A cart's rear axle hangs below the tub on an arch that is weak fore and aft. Design the right-hand brace that holds the axle against kerbs. Datum: the axle's centre and the cart's middle. The axle is a fixed 16 mm steel bar; between the arch leg and the wheel's spacer it is free from 134 to 147.5 mm out. The other end goes against the flat underside of a steel frame, 154 mm above the axle, where an M8 screw comes down 193 mm ahead and 127 mm out. A wheel that hits a kerb pulls the brace with about 1.3 kN along its length. Road dirt and water reach it. 40,000 right-hand ones a year.

The line from the axle to a fold just under the frame, below the screw, slopes at 37 degrees, so a single flat strip can run straight between them. I take 25 x 3 mm: the pull is small for it, 50 MPa even beside the eye's 16.25 mm hole.

The foot decides the steel. The strip stands on edge 146 mm out and the screw is at 127, so the foot turns inward. The upright part of the pull, 800 N, bends it over 19 mm: 15 Nm. The foot is 41 mm long, because the sloping strip is cut by the level fold, and beside its 9 mm hole that gives about 317 MPa. S235 would bend, so it is S355.

The eye is welded to the axle at 144.5 to 147.5 mm, against the spacer's end, with 11 mm left to the arch leg. A die blanks the strip and turns the foot over. It is powder coated after welding.

The model, in OpenSCAD:

```openscad
/* Right brace. The origin is the tub's tipping hinge at the cart's middle, 141 mm ahead of the
axle's centre and 171 mm above it; x runs to the rear, y to the right and z up. */

$fn = 96;
eps = 0.01;

SIDES = [-1, 1];
FRAME_T = 2.5;
STRIP_T = 3;
BEND_R = STRIP_T;  // inside radius, one thickness
BOLT_HOLE = 9;
WHEEL_R = 127.5;
WHEELBASE = 520;
HINGE_X = 385;
HINGE_Z = 303;
RAKE = 2;  // the latched tub stands nose up
// the tub and its rear axle are drawn about the hinge
AXLE_X = (WHEELBASE - HINGE_X) * cos(RAKE) - (WHEEL_R - HINGE_Z) * sin(RAKE);
AXLE_Z = (WHEELBASE - HINGE_X) * sin(RAKE) + (WHEEL_R - HINGE_Z) * cos(RAKE);
FLOOR = -14;
BRACE_Y = 144.5;
BRACE_W = 25;
BRACE_BOLT = [-52, 127];
BRACE_FOOT = 34;
FOOT_CORNER = 10;
UNDER_FRAME = FLOOR - FRAME_T;
ROD_HOLE = 16.25;

BRACE_KNEE = UNDER_FRAME - 2 * STRIP_T - 1;
BRACE_ANGLE = atan2(BRACE_KNEE - AXLE_Z, AXLE_X - BRACE_BOLT[0]);
BRACE_HALF = BRACE_W / 2 / sin(BRACE_ANGLE);
WEB_CORNER = BRACE_W / 2 - 0.5;
BEND_OUT = BEND_R + STRIP_T;

// points of an arc about the bend's centre, in y and z
function bend(r, from, to, steps = 24) = [
    for (i = [0 : steps])
        let (a = from + (to - from) * i / steps)
            [BRACE_Y - BEND_R + r * cos(a), UNDER_FRAME - BEND_OUT + r * sin(a)]
];

module foot_profile() {
    polygon(concat(
        [[BRACE_Y + STRIP_T, BRACE_KNEE]],
        bend(BEND_OUT, 0, 90),
        [
            [BRACE_Y + STRIP_T - BRACE_FOOT, UNDER_FRAME],
            [BRACE_Y + STRIP_T - BRACE_FOOT, UNDER_FRAME - STRIP_T]
        ],
        bend(BEND_R, 90, 0),
        [[BRACE_Y, BRACE_KNEE]]
    ));
}

// the foot from above, its free corners rounded
module foot_plan() {
    hull() {
        for (s = SIDES)
            translate([
                BRACE_BOLT[0] + s * (BRACE_HALF - FOOT_CORNER),
                BRACE_Y + STRIP_T - BRACE_FOOT + FOOT_CORNER
            ])
                circle(r = FOOT_CORNER);
        translate([BRACE_BOLT[0] - BRACE_HALF, BRACE_Y])
            square([2 * BRACE_HALF, STRIP_T + eps]);
    }
}

// the folded foot
module foot() {
    difference() {
        intersection() {
            translate([BRACE_BOLT[0], 0, 0])
                rotate([90, 0, 90])
                    linear_extrude(2 * (BRACE_HALF + eps), center = true)
                        foot_profile();
            translate([0, 0, BRACE_KNEE - eps])
                linear_extrude(UNDER_FRAME - BRACE_KNEE + 2 * eps)
                    foot_plan();
        }
        translate([BRACE_BOLT[0], BRACE_BOLT[1], UNDER_FRAME - STRIP_T - eps])
            cylinder(d = BOLT_HOLE, h = STRIP_T + 2 * eps);
    }
}

module web_profile() {
    difference() {
        hull() {
            // the top rises by eps into the foot
            polygon([
                [BRACE_BOLT[0] - BRACE_HALF, BRACE_KNEE],
                [BRACE_BOLT[0] + BRACE_HALF, BRACE_KNEE],
                [BRACE_BOLT[0] + BRACE_HALF / 2, BRACE_KNEE + eps],
                [BRACE_BOLT[0] - BRACE_HALF / 2, BRACE_KNEE + eps]
            ]);
            translate([AXLE_X, AXLE_Z])
                rotate(-BRACE_ANGLE)
                    for (s = SIDES)
                        translate([BRACE_W / 2 - WEB_CORNER, s * (BRACE_W / 2 - WEB_CORNER)])
                            circle(r = WEB_CORNER);
        }
        translate([AXLE_X, AXLE_Z])
            circle(d = ROD_HOLE);
    }
}

// the web down to the axle
module web() {
    translate([0, BRACE_Y + STRIP_T, 0])
        rotate([90, 0, 0])
            linear_extrude(STRIP_T)
                web_profile();
}

union() {
    foot();
    web();
}
```
